The foot's structure for a 100 kg walking robot. Zero is the ankle's centre, y runs to the heel; the floor is 75 mm below, under a 5 mm rubber sole.

- Roll axis along y: two needle bearings, 16 mm outside and 10 long, from 16 to 26 mm ahead of and behind zero.
- The shin's two ears stand beside zero, at x = 16 to 26, with 14 mm radius. The foot pitches 45 degrees and rolls 20.
- Heel shaft, 14 mm across, along x at y = 55, level with the ankle. Rod joints begin 38 mm from the middle.
- Covers sit 47 mm below zero, on M3 screws at (±27, -24) and (±14, 79).

Ground contact must reach 130 mm forward and 85 back. The feet stand 220 mm apart. Loads: 940 N at the toe's edge, 4,750 N on the ankle, 1,920 N from each rod. Wet ground. 120 a year.

Bearing seats, shaft bores and sole have to keep their places under load, so the foot is one piece, milled from 7075-T6 plate, tumbled and anodised.

The base is 240 x 94 mm and 23 thick. Two pockets from above leave a 4 mm floor and 7 mm rims at the toe, with a 6 mm rib between. In the rear pocket, 54 mm ahead of the ankle, 940 N x 91 mm = 86 N m gives about 48 MPa at the top of the rims. The heel is pocketed from below and keeps an 11 mm roof under the posts. Under the ankle the base is cut up by 8 mm, so the foot stands on toe and heel.

The ears are 26 mm wide, with 5 mm of wall round seats reamed to 15.97 for the bearings' press. Two posts, 8 mm thick, stand at x = 18 to 26 and carry the heel shaft close to its rods.

CAD program (build123d, mm):

```python
"""Foot frame."""

import math
from build123d import *

ANKLE_Z = 75
PRESS = 0.03
COVER_TAP = 8.5
CRANK = 55
HEEL_SHAFT = 14
NEEDLE_D = 16
NEEDLE_W = 10
NEEDLE_SEAT = NEEDLE_D - PRESS
EAR_IN = 16
EAR_R = 14
SOLE_T, SOLE_TOP, ARCH = 5, 28 - ANKLE_Z, (-24, 26, 8)
TOE, HEEL, TOE_X, HEEL_W, FOOT_CORNER = -145, 95, 42, 47, 24
POST_X, POST_R = (18, 26), 12
UP = (Align.CENTER, Align.CENTER, Align.MIN)
X, Y, Z = Vector(1, 0, 0), Vector(0, 1, 0), Vector(0, 0, 1)
ADD = Mode.ADD
CUT = Mode.SUBTRACT
ACROSS = {"X": Plane.YZ, "Y": Plane.XZ, "Z": Plane.XY}  # sketches in (y, z), (x, z) and (x, y)


def frame(origin, z=Z, x=None):
    return Plane(Vector(origin), x_dir=x, z_dir=z).location


def pins(places, d, low, high, mode=ADD):
    """A cylinder on the z axis of each place."""
    with Locations(*[at * Pos(0, 0, low) for at in places]):
        Cylinder(d / 2, high - low, align=UP, mode=mode)


def block(xs, ys, zs, mode=ADD):
    with Locations(tuple(sum(span) / 2 for span in (xs, ys, zs))):
        Box(*[abs(b - a) for a, b in (xs, ys, zs)], mode=mode)


def outline(points):
    """A sketch through corners (u, v), or (u, v, radius) where they are rounded."""
    if sum(a[0] * b[1] - a[1] * b[0] for a, b in zip(points, [*points[1:], points[0]])) < 0:
        points = points[::-1]
    with BuildSketch() as sketch:
        Polygon(*[p[:2] for p in points], align=None)
        for p in points:
            if len(p) > 2:
                fillet(sketch.vertices().sort_by_distance((p[0], p[1], 0))[0], p[2])
    return sketch.sketch


def oblong(us, vs, radius):
    return outline([(u, v, radius) for u, v in ((us[0], vs[0]), (us[1], vs[0]), (us[1], vs[1]), (us[0], vs[1]))])


def both_sides(points):
    """The right half of a symmetric outline, with its left half."""
    return [*points, *[(-p[0], *p[1:]) for p in points[::-1]]]


def blended(discs, bars, radius):
    """Discs (u, v, r) and bars (outlines) as one sketch, with a radius in every hollow corner."""
    with BuildSketch() as sketch:
        for u, v, r in discs:
            with Locations((u, v)):
                Circle(r)
        for bar in bars:
            add(outline(bar))
        corners = [Vector(p[:2]) for bar in bars for p in bar]
        meets = [v for v in sketch.vertices() if any(abs(math.hypot(v.X - u, v.Y - w) - r) < 1e-4 for u, w, r in discs) and all((Vector(v) - c).length > 1e-4 for c in corners)]
        hollow = [v for v in meets if any(e.geom_type == GeomType.LINE and e.distance_to(v) < 1e-4 for e in sketch.edges())]
        if hollow and radius:
            fillet(hollow, radius)
    return sketch.sketch


def slab(axis, sketch, span, mode=ADD):
    """Extrudes a sketch along an axis, from one coordinate to the other."""
    way = {"X": X, "Y": Y, "Z": Z}[axis]
    extrude(Pos(way * min(span)) * (ACROSS[axis] * sketch), amount=abs(span[1] - span[0]), dir=way, mode=mode)


def tapped(places, size=3, depth=COVER_TAP):
    pins(places, size, -depth, 0, CUT)


FOOT_LINE = both_sides([(TOE_X, TOE, FOOT_CORNER), (TOE_X, 12), (HEEL_W, 28), (HEEL_W, HEEL, FOOT_CORNER)])
TOE_SCREWS, HEEL_SCREWS = ([Pos(s * x, y, SOLE_TOP) for s in (1, -1)] for x, y in ((27, -24), (14, 79)))

low = SOLE_T - ANKLE_Z
with BuildPart() as part:
    slab("Z", outline(FOOT_LINE), (low, SOLE_TOP))
    block((-HEEL_W, HEEL_W), ARCH[:2], (low, low + ARCH[2]), CUT)
    for ys in ((TOE + 7, -90), (-84, -36)):
        slab("Z", oblong((7 - TOE_X, TOE_X - 7), ys, 18), (low + 4, SOLE_TOP), CUT)
    slab("Z", oblong((-40, 40), (34, HEEL - 7), 18), (low, SOLE_TOP - 11), CUT)
    for s in (1, -1):
        slab("Y", blended([(0, 0, EAR_R - 1)], [[(1 - EAR_R, 0), (EAR_R - 1, 0), (EAR_R - 1, SOLE_TOP), (1 - EAR_R, SOLE_TOP)]], 0), (s * EAR_IN, s * (EAR_IN + NEEDLE_W)))
        slab("X", blended([(CRANK, 0, POST_R)], [[(CRANK - POST_R, 0), (CRANK + POST_R, 0), (CRANK + POST_R, SOLE_TOP), (CRANK - POST_R, SOLE_TOP)]], 0), [s * x for x in POST_X])
    pins([frame((0, 0, 0), Y)], NEEDLE_SEAT, -30, 30, CUT)
    pins([frame((0, CRANK, 0), X)], HEEL_SHAFT, -30, 30, CUT)
    tapped(TOE_SCREWS + HEEL_SCREWS)

result = part.part
```
